Service access to a cabinet's drive belt, instruments and wiring is through its right wall, which has to come off alone while roof, floor, front and back stay in place. Heights are from the cabinet's underside.

- The wall fills the opening between floor and roof, from 1.5 to 408.5 mm, and between front and back plates 230 mm apart.
- M4 screws enter from the front and from the back, 10 mm inside the wall's outer face, at heights of 83, 227 and 341 mm.
- The machine's deck lies in front of the cabinet up to 70 mm. The tape rail on it stands 65 mm in front of the front plate, up to 98 mm.
- A sensor amplifier on its shelf stands beside the wall, 25 mm from the outer face and up to 40 mm.
- Floor and roof have 20 mm flanges against the same front and back plates, with ends cut at 45° to meet the wall's.
- No lead or instrument is mounted on the wall.
- The front plate is aluminium and joined to the protective earth.
- It closes off 230 V parts and must not be removable without tools.
- Indoor use, one shift a day; 150 a year.

For the wall to come off alone, its screws must not depend on the roof or floor. It is a shallow channel: a flat side of 406 x 229.5 mm with a 20 mm flange bent inward at front and rear. It sits between the two plates. Once six screws are out it pulls out sideways by just over 20 mm, until its flanges are free, and then lifts out past the amplifier.

The opening is 407 mm high, and the plates stand 230 mm apart. A wall of just that size would have no play, and a small error in cutting or bending would make it jam. The flat side is therefore 406 mm high, 0.5 mm less at each end, and the depth over the flanges is 229.5 mm. The front screws go in first and draw the wall against the front plate; the 0.5 mm left at the back closes as the rear screws pull the sheets together.

Each flange has three 5.4 mm holes for M4 clinch nuts. These must be the hardened stainless kind, as common steel ones are too soft to press into 304. The screws come from outside, where no hand reaches behind the sheet, and a thread cut in 1.5 mm would have only two turns. The lowest holes are at 83 mm, 13 mm above the deck, so the front screw there stays within reach of an angled hex key. The rail in front leaves no room for a long screwdriver.

The flanges' ends are cut at 45°, which leaves about 1.1 mm to those of floor and roof. Square ends would run into them, as they lie in the same planes.

Stainless 304, 1.5 mm thick, is laser cut and bent. The two flanges stiffen the tall side, and the sheet needs no paint.

The wall has no earth lead of its own. Its three front screws join it to the earthed front plate, so their countersinks there must be bare metal, and the machine's earth test must take in this wall.

CAD program (build123d, mm):

```python
"""Hood right side. Comes off by itself, for the belt, the instruments and the wiring; nothing is wired to it.

The origin lies in the middle of the outer face, 205 mm above the cabinet's underside; x runs up and z into the cabinet.
Heights in the constants are from the bench, 75 mm below the cabinet's underside.
"""

from build123d import *

FORE = (0, -1, 0)
AFT = (0, 1, 0)
CUT = Mode.SUBTRACT
BASE_W = 270
BASE_Z = 75
CABINET_X, CABINET_Z, CABINET_D, PANEL_T = (-110, 195), (BASE_Z, 485), 230, 10
CABINET_H = CABINET_Z[1] - CABINET_Z[0]
CABINET_MID = (sum(CABINET_X) / 2, BASE_W + PANEL_T + CABINET_D / 2, sum(CABINET_Z) / 2)
SHEET_T, SHEET_R, FLANGE_W, CLINCH_HOLE = 1.5, 1.5, 20, 5.4
HOOD_SCREW_Z = (120, 302, 416)
HATCH_SCREW_Z = (158, *HOOD_SCREW_Z[1:])  # the right side's lowest lies above the deck
HATCH_PLAY = (1, 0.5)  # in height and in depth, so that the right side doesn't jam in its opening


def peg(places, way, d, length, mode=Mode.ADD):
    with Locations(*[Plane(p, z_dir=way).location for p in places]):
        Cylinder(d / 2, length, align=(Align.CENTER, Align.CENTER, Align.MIN), mode=mode)


def drill(places, way, d, depth):
    peg(places, way, d, depth, CUT)


def channel(length, trim, front_holes, back_holes, front_d=CLINCH_HOLE, depth=CABINET_D):
    """A cabinet wall: the outer face lies on z = 0, two mitred flanges stand up along x."""
    half = depth / 2
    with BuildPart() as wall:
        with BuildSketch(Plane.YZ):
            with Locations((0, FLANGE_W)):
                RectangleRounded(depth, 2 * FLANGE_W, SHEET_R + SHEET_T)
                RectangleRounded(depth - 2 * SHEET_T, 2 * (FLANGE_W - SHEET_T), SHEET_R, mode=CUT)
                Rectangle(depth, FLANGE_W, align=(Align.CENTER, Align.MIN), mode=CUT)
        extrude(amount=length / 2, both=True)
        for y in (-half, half):
            with BuildSketch(Plane.XZ.offset(y)):
                end, bend = length / 2 - trim, SHEET_R + SHEET_T
                Polygon((end, 0), (length, 0), (length, FLANGE_W), (end - FLANGE_W + bend, FLANGE_W), (end, bend), align=None)
                mirror(about=Plane.YZ)
            extrude(amount=bend, both=True, mode=CUT)
        drill([(x, -half, FLANGE_W / 2) for x in front_holes], AFT, front_d, SHEET_T)
        drill([(x, half, FLANGE_W / 2) for x in back_holes], FORE, CLINCH_HOLE, SHEET_T)
    return wall.part


holes = [z - CABINET_MID[2] for z in HATCH_SCREW_Z]  # x runs up

result = channel(CABINET_H - 2 * SHEET_T - HATCH_PLAY[0], 2, holes, holes, depth=CABINET_D - HATCH_PLAY[1])
```
